Between the front shield and the stator housing of an electric motor sits a ring, 22 mm from joint to joint. It lets the stator half be screwed together before the front shield goes on. From its front face (z = 0, x and y from the shaft):
- Front shield: 107 bore, 3 deep. Housing: 115 bore, free for 2.5; the stator stack, shrunk in before the ring goes on, widens it by 0.09.
- M5 screws, each set repeated every 90°: at (32.3, 54.2) passing through; at (-22, 57) ending here, 10 mm in, from the front; at (-32.3, 54.2) passing rearward, heads 8.5 x 5 sunk here.
- Half-sunk 3 x 8 dowel in front at (-27, -58.8); a dowel from the housing at (-35.3, -59.3).
- A small socket in front, seated at z = -0.5: M3 screw at (6, 52), peg at (1.5, 52). Its body, 11 x 8.5 about (16.5, 51.5), reaches in to z = 7, and its leads run on into the housing at (19.5, 56).
- Winding, 104 across and 103.7 at its end, reaches 9.3 mm in from the rear.
- M8 screws on a 130 circle at 45° need 16 mm free to z = 15.
- Torque 26 Nm. Need: 12,000 a year, within 130 mm square.

The ring is mostly hollows and screw lobes, which a die gives for nothing, so it is cast in A380. Only the two spigots and joint faces are turned, and the holes drilled and tapped.

The front spigot is 106.98 mm for a close fit in the 107 bore. The rear one is 115 x 2, which has 0.09 mm of play in the widened bore and stays clear of the 2.5 mm limit. The sunk screw heads get pockets 10 mm deep that open to the outside, so there is no thin wall outside them and a key reaches them from the front. Between each pocket and the M5 thread beside it stand 1.8 mm. A screw tightened to 7 kN spreads that wall with 7000 x tan 30° / (2π x 10 x 1.8) = 36 MPa, and A380 yields at about 160, so it holds. The screws that end here get 11.5 mm of thread for their 10 mm.

The inside is 105 mm wide at the rear and narrows by 2° a side for draft, which still clears the winding: 104.2 against 103.7 at its end, or 0.25 mm a side. A casting can be out by nearly as much, so the drawing must give the 105 as +0.4/0. A lug 7 mm long carries the socket's screw and peg, and the bay round it lets the socket's body and leads through. The front dowel is pressed in; the rear hole is 3.1 mm, so it does not fight the spigot. The corner channels are deepened as far as z = 19 for the M8 screws.

The part in CadQuery (millimetres):

```python
"""Intermediate ring."""

import math
import cadquery as cq

AXIS_HEIGHT = 63
FRAME = 2 * AXIS_HEIGHT
FRONT_LENGTH = 56
RING_LENGTH = 22
RING_AT = FRONT_LENGTH
STOCK = 0.5
LEAD_IN = 0.5
CHANNEL, CHANNEL_R, LOBE_R, SEAM = 39.5, 10, 4, 0.5
RELIEF_R = 8.5
PANEL_WIDTH = 39
PANEL_TO = 67
PANEL_DEPTH = 0.8
MOUNT_PCD = 130
LONG_SCREW, SHORT_SCREW = (32.3, 54.2), (-22, 57)
TIE_SCREW = (-LONG_SCREW[0], LONG_SCREW[1])
M5_CLEAR = 5.5
POCKET_DEEP = 10
POCKET_R = 5.5
TAP_DRILL = {3: 2.5, 4: 3.3, 5: 4.2, 8: 6.8}
DOWEL_D = 3
DOWEL_REAMED = 4.3
DOWEL_DRILL = 2.9
DOWEL_DRILLED = 5.2
DOWEL_FREE_D = 3.1  # round the free end of a dowel: the spigots centre, and the dowels only clock
FRONT_DOWEL, HOUSING_DOWEL = (-27, -58.8), (-35.3, -59.3)
ROOM_D, BAY_FROM, BAY_TO, BAY_TOP = 105, -15.5, 26, 58.5
LOBE_RELIEF, LOBE_RELIEF_D = (29.5, 41.5), 10
REGISTER_D = 107
REGISTER_HIGH = 2.5
REGISTER_PLAY = 0.02
RING_TAPPED = 11.5
RING_DRILLED = 14
HOUSING_PILOT = 2
SHOULDER_D = 115
MATE_SCREW = (6, 52)
MATE_PEG = (1.5, 52)
MATE_LUG_LENGTH = 7


def turned(point, degrees):
    """A point of the cross-section, turned about the shaft."""
    c, s = math.cos(math.radians(degrees)), math.sin(math.radians(degrees))
    return (point[0] * c - point[1] * s, point[0] * s + point[1] * c)


def pinwheel(point):
    return [turned(point, 90 * k) for k in range(4)]


def in_each_lobe(point):
    return [turned((side * point[0], point[1]), 90 * k) for k in range(4) for side in (1, -1)]


def bolt_circle(diameter, count, start):
    return [turned((diameter / 2, 0), start + 360 * k / count) for k in range(count)]


def lean(length, degrees):
    return length * math.tan(math.radians(degrees))


TIE_HOLES = in_each_lobe(LONG_SCREW)
MOUNT_HOLES = bolt_circle(MOUNT_PCD, 4, 45)


def lathe_section(*points):
    """Half a section, as (radius, z), to revolve about z."""
    return cq.Workplane("XZ").polyline(points).close()


def beyond_spigot(diameter, face, tip):
    """What is turned off a joint face to leave a chamfered spigot."""
    r, way = diameter / 2, math.copysign(1, tip - face)
    return lathe_section(
        (0, tip), (r - LEAD_IN, tip), (r, tip - way * LEAD_IN), (r, face),
        (FRAME, face), (FRAME, tip + 5 * way), (0, tip + 5 * way),
    ).revolve(360, (0, 0), (0, 1))


def discs(diameter, z=0, spots=((0, 0),)):
    return cq.Workplane("XY", origin=(0, 0, z)).pushPoints(list(spots)).circle(diameter / 2)


def rounded_rectangles(width, height, radius, spots):
    return cq.Sketch().push(spots).rect(width, height).reset().vertices().fillet(radius)


def blind_hole(diameter, deep, drill, drilled):
    """A tapped or reamed hole over its deeper drilling, from z = 0 downward."""
    return lathe_section(
        (0, 0), (diameter / 2, 0), (diameter / 2, -deep), (drill / 2, -deep),
        (drill / 2, -drilled), (0, -drilled - lean(drill / 2, 20)),
    ).revolve(360, (0, 0), (0, 1))


def cored(diameter, z, deep, spots, draft=1.5):
    """What the die's tapered pins leave: leads for the drill, and hollows in thick places."""
    return discs(diameter, z, spots).extrude(deep, taper=draft)


def dowel_hole(diameter=DOWEL_D):
    return blind_hole(diameter, DOWEL_REAMED, DOWEL_DRILL, DOWEL_DRILLED)


def body_outline(half=AXIS_HEIGHT, channel=CHANNEL):
    """The square with a channel at each corner."""
    points = [turned(p, 90 * k) for k in range(4) for p in ((half, channel), (channel, channel), (channel, half))]
    reach = channel + CHANNEL_R + 1
    inner = cq.selectors.BoxSelector((-reach, -reach, -1), (reach, reach, 1))
    return (
        cq.Sketch()
        .polygon(points + points[:1])
        .vertices(inner)
        .fillet(CHANNEL_R)
        .reset()
        .vertices(-inner)
        .fillet(LOBE_R)
    )


def room(mouth, floor, diameter, draft, bay_floor_top, inset=0, start=BAY_FROM):
    """The ring's hollow: a round room, and a bay behind each flat side."""
    shrink = inset + lean(abs(floor - mouth), draft)
    at_mouth, at_floor = [
        rounded_rectangles(BAY_TO - start - 2 * less, 24, 4, [((start + BAY_TO) / 2, top - 12)])
        for top, less in ((BAY_TOP - inset, inset), (bay_floor_top, shrink))
    ]
    bay = (
        cq.Workplane("XY", origin=(0, 0, mouth))
        .placeSketch(at_mouth, at_floor.moved(cq.Location(cq.Vector(0, 0, floor - mouth))))
        .loft(ruled=True)
    )
    hollow = lathe_section(
        (0, mouth), (diameter / 2 - inset, mouth), (diameter / 2 - shrink, floor), (0, floor)
    ).revolve(360, (0, 0), (0, 1))
    for k in range(4):
        hollow = hollow.union(bay.rotate((0, 0, 0), (0, 0, 1), 90 * k))
    return hollow


def side_panels(closed, closed_half, mouth, mouth_half):
    """The shallow fields on both sides, which open toward the joint."""
    sections = []
    for half, width in ((closed_half, PANEL_WIDTH - 0.5), (mouth_half, PANEL_WIDTH + 0.7)):
        points = [
            (half - PANEL_DEPTH, -width / 2),
            (half + 1, -width / 2 - 0.4),
            (half + 1, width / 2 + 0.4),
            (half - PANEL_DEPTH, width / 2),
        ]
        sections.append(cq.Sketch().polygon(points + points[:1]))
    return (
        cq.Workplane("XY", origin=(0, 0, closed))
        .placeSketch(sections[0], sections[1].moved(cq.Location(cq.Vector(0, 0, mouth - closed))))
        .loft(ruled=True)
        .mirror("YZ", union=True)
    )


def intermediate_ring_casting():
    widest, front, draft = RING_LENGTH - SEAM, -STOCK, 1.1
    seam_plane = cq.Workplane("XY", origin=(0, 0, widest))
    casting = seam_plane.placeSketch(body_outline()).extrude(front - widest, taper=draft)
    casting = casting.union(
        cq.Workplane("XY", origin=(0, 0, widest)).placeSketch(body_outline()).extrude(SEAM + STOCK, taper=45)
    )
    casting = casting.union(discs(REGISTER_D + 2 * STOCK + 0.3, front).extrude(-REGISTER_HIGH, taper=3.5))
    casting = casting.union(
        discs(SHOULDER_D + 2 * STOCK + 0.3, RING_LENGTH + STOCK).extrude(HOUSING_PILOT, taper=3.5)
    )
    # room for the end turns, hollows in the lobes, and cored leads for the screw holes
    back = RING_LENGTH + STOCK + HOUSING_PILOT
    waist = lean(back - front, 2)
    casting = (
        casting
        .cut(room(back, front, ROOM_D, 2, BAY_TOP - waist))
        .cut(room(front - REGISTER_HIGH, front, ROOM_D, 3, BAY_TOP - waist, waist - lean(REGISTER_HIGH, 3)))
        .cut(cored(M5_CLEAR - STOCK, front, 21, pinwheel(LONG_SCREW)))
        .cut(cored(M5_CLEAR - STOCK, RING_LENGTH + STOCK, -10.5, pinwheel(TIE_SCREW), 2.5))
        .cut(cored(LOBE_RELIEF_D, back, -20, pinwheel(LOBE_RELIEF), 2))
        .cut(cored(14, back, -12, pinwheel((-25.5, 41.8)), 2))
        .cut(cored(3.6, RING_LENGTH + STOCK, -6, pinwheel(SHORT_SCREW), 3))
        .cut(cored(TAP_DRILL[5] - 0.2, front, RING_DRILLED, pinwheel(SHORT_SCREW), 2))
    )
    # lug for the small socket
    lug_at = ((MATE_SCREW[0] + MATE_PEG[0]) / 2 + 0.5, MATE_SCREW[1] - 4 + 13 / 2)
    casting = casting.union(
        cq.Workplane("XY", origin=(0, 0, front))
        .placeSketch(rounded_rectangles(12, 13, 3, [lug_at]))
        .extrude(MATE_LUG_LENGTH, taper=3)
    )
    # rear ends of two shallow panels that begin on the front shield's sides
    casting = casting.cut(side_panels(PANEL_TO - RING_AT, AXIS_HEIGHT - 0.2, front, AXIS_HEIGHT - 0.6))
    # the deeper channels for the mounting screws end in a crescent
    casting = casting.cut(discs(2 * RELIEF_R + 1.2, front, MOUNT_HOLES).extrude(RING_LENGTH - 2.5, taper=1.2))
    # open pockets for the heads of the tie screws
    pockets = rounded_rectangles(
        13 + 2 * POCKET_R, 13 + 2 * POCKET_R, POCKET_R + 0.5, pinwheel((TIE_SCREW[0] - 6, TIE_SCREW[1] + 6))
    )
    return casting.cut(
        cq.Workplane("XY", origin=(0, 0, front)).placeSketch(pockets).extrude(POCKET_DEEP + STOCK, taper=3)
    )


ring = (
    intermediate_ring_casting()
    .cut(beyond_spigot(REGISTER_D - REGISTER_PLAY, 0, -REGISTER_HIGH))
    .cut(beyond_spigot(SHOULDER_D, RING_LENGTH, RING_LENGTH + HOUSING_PILOT))
    .cut(discs(M5_CLEAR, 0, TIE_HOLES).extrude(RING_LENGTH))
)
screw_hole = blind_hole(5, RING_TAPPED, TAP_DRILL[5], RING_DRILLED).rotate((0, 0, 0), (1, 0, 0), 180)
for spot in pinwheel(SHORT_SCREW):
    ring = ring.cut(screw_hole.translate((*spot, 0)))
ring = (
    ring
    .cut(discs(3, -STOCK, [MATE_SCREW]).extrude(MATE_LUG_LENGTH))
    .cut(discs(TAP_DRILL[3], -STOCK, [MATE_PEG]).extrude(MATE_LUG_LENGTH))
    .cut(dowel_hole().rotate((0, 0, 0), (1, 0, 0), 180).translate((*FRONT_DOWEL, 0)))
    .cut(dowel_hole(DOWEL_FREE_D).translate((*HOUSING_DOWEL, RING_LENGTH)))
)

result = ring
```
